A vacuum unit's long hose joins a cleaning robot at one foot and must be free to trail. A fixed barrel there opens downward 74 mm above the floor, with a bore 38 mm in diameter and 35 mm deep; above that the air goes on through a 28 mm bore. An M4 screw enters the bore's side 10 mm up, and its tip stops 16.5 mm from the axis. The hose's cuff is the standard 32 mm taper, 1 in 70 a side, with a spring button that locks 10 mm from the mouth. The outlet has to turn 190°, from straight ahead round the outside to just past astern, and lie below 55 mm so that a pull can't tip the robot. The foot's side is 24 mm from the bore's axis. A snagged hose pulls 133 N, and suction reaches 0.2 bar. Ten a year.

An elbow with a curved passage, a taper and a part-turn groove would take several pieces if machined. Printed in PA12 it is one.

The stem is 37.7 mm in diameter, 0.3 mm under the bore, and 34 mm long, so a sideways pull can't cock it. A collar 0.3 mm below the barrel covers the gap but doesn't seal it; the gap's area is 3% of the passage's, a small leak. The screw's tip runs in a groove 4.4 mm high, which keeps the stem in and ends its turn after 190°. Under the groove 2.2 mm of wall remains; a 133 N pull, 36 mm below it, makes about 3 MPa there.

The bend has a 22 mm radius and a 28 mm bore. It brings the outlet to 48 mm above the floor, and pointing ahead it clears the foot by 5 mm. The socket is 30 mm long with a 6.4 mm hole for the button.

A print of this size can be 0.3 mm out. That could jam the stem, or stop the cuff about 10 mm short of its lock, since the taper's diameter changes by only 0.3 mm in 10.5 mm. So before use the stem is sanded until it turns freely, and the socket until the button springs in.

The weak place is the groove's end. A pull square to the outlet, 52 mm from the axis, puts about 390 N on the screw's tip, roughly 42 MPa in the nylon if the tip's full 4 mm width bore on it. But the groove's end is flat and the tip round, so less of it bears, the pressure passes PA12's strength of about 48 MPa, and the tip will dent the end. That needs a pull test, which must show that the dented end still stops the turn.

The part in OpenSCAD (millimetres):

```openscad
/* Hose swivel. Takes the 32 mm cuff of the vacuum unit's own hose, whose lock button springs into its hole. It turns to trail, so that hose pulls 48 above the floor and close beside the foot. Drawn about the middle of the barrel's mouth, 74 above the floor, with x ahead and z up. */

$fn = 128;
eps = 0.01;

HOSE_BORE = 32;
PORT_BEND = 22;
WAND_D = 35;
ELBOW_BORE = 28;
SWIVEL_D = 38;
SWIVEL_HIGH = 34;
SWIVEL_PLAY = 0.3;
SWIVEL_RANGE = [0, 190];  // from ahead, where it is stowed, round the outside to astern
SWIVEL_SCREW_Z = 10;
SWIVEL_SCREW_TURN = 135;
SWIVEL_SCREW_R = 28.5;
SWIVEL_OUTLET = 30;
TAPER_SLOPE = 1 / 70;
SWIVEL_NECK = 4;

r = (SWIVEL_D - SWIVEL_PLAY) / 2;
slot = 4.4;
floor_r = SWIVEL_SCREW_R - 12.3;

// The radius of the 32 mm vacuum taper, so far short of its wide end.
function taper_r(short) = HOSE_BORE / 2 - short * TAPER_SLOPE;

function arc(radius, from, to, steps = 72) =
    [for (i = [0 : steps]) let (a = from + (to - from) * i / steps) radius * [cos(a), sin(a)]];

// A body of revolution from (radius, z).
module spin(profile) {
    rotate_extrude() polygon(profile);
}

module at_outlet() {
    translate([PORT_BEND, 0, -SWIVEL_NECK - PORT_BEND]) rotate([0, 90, 0]) children();
}

// A round bar down the neck and round the bend to the outlet.
module pipe(d) {
    translate([0, 0, -SWIVEL_NECK - eps]) cylinder(d = d, h = SWIVEL_NECK + eps);
    translate([PORT_BEND, 0, -SWIVEL_NECK])
        rotate([90, 0, 0])
            rotate([0, 0, 180])
                rotate_extrude(angle = 90)
                    translate([PORT_BEND, 0]) circle(d = d);
    at_outlet() translate([0, 0, -eps]) cylinder(d = d, h = 1 + 2 * eps);
}

// The screw's tip runs in it, keeps the swivel in and ends its turn.
module groove() {
    first = SWIVEL_SCREW_TURN - SWIVEL_RANGE[1];
    last = SWIVEL_SCREW_TURN - SWIVEL_RANGE[0];
    translate([0, 0, SWIVEL_SCREW_Z - slot / 2])
        linear_extrude(slot) {
            polygon(concat(arc(r + 1, first, last), arc(floor_r, last, first)));
            for (turn = SWIVEL_RANGE)
                rotate(SWIVEL_SCREW_TURN - turn)
                    translate([floor_r, -2.05]) square([SWIVEL_SCREW_R - floor_r, 4.1]);
        }
}

difference() {
    union() {
        pipe(WAND_D);
        spin([
            [0, -SWIVEL_NECK], [r, -SWIVEL_NECK], [r + 2.5, -2], [r + 2.5, -SWIVEL_PLAY],
            [r, -SWIVEL_PLAY], [r, SWIVEL_HIGH - 1], [r - 1, SWIVEL_HIGH], [0, SWIVEL_HIGH]
        ]);
        at_outlet() spin([
            [0, -2], [WAND_D / 2 + 0.3, -2], [HOSE_BORE / 2 + 3, 0],
            [HOSE_BORE / 2 + 3, SWIVEL_OUTLET], [0, SWIVEL_OUTLET]
        ]);
    }
    pipe(ELBOW_BORE);
    translate([0, 0, -1]) cylinder(d = ELBOW_BORE, h = SWIVEL_HIGH + 1 + eps);
    at_outlet() {
        spin([
            [0, 1], [taper_r(SWIVEL_OUTLET - 2), 1], [taper_r(0), SWIVEL_OUTLET - 1],
            [taper_r(0) + 1, SWIVEL_OUTLET], [taper_r(0) + 1, SWIVEL_OUTLET + eps], [0, SWIVEL_OUTLET + eps]
        ]);
        translate([0, 0, SWIVEL_OUTLET - 10]) rotate([0, -90, 0]) cylinder(d = 6.4, h = 25);
    }
    groove();
}
```
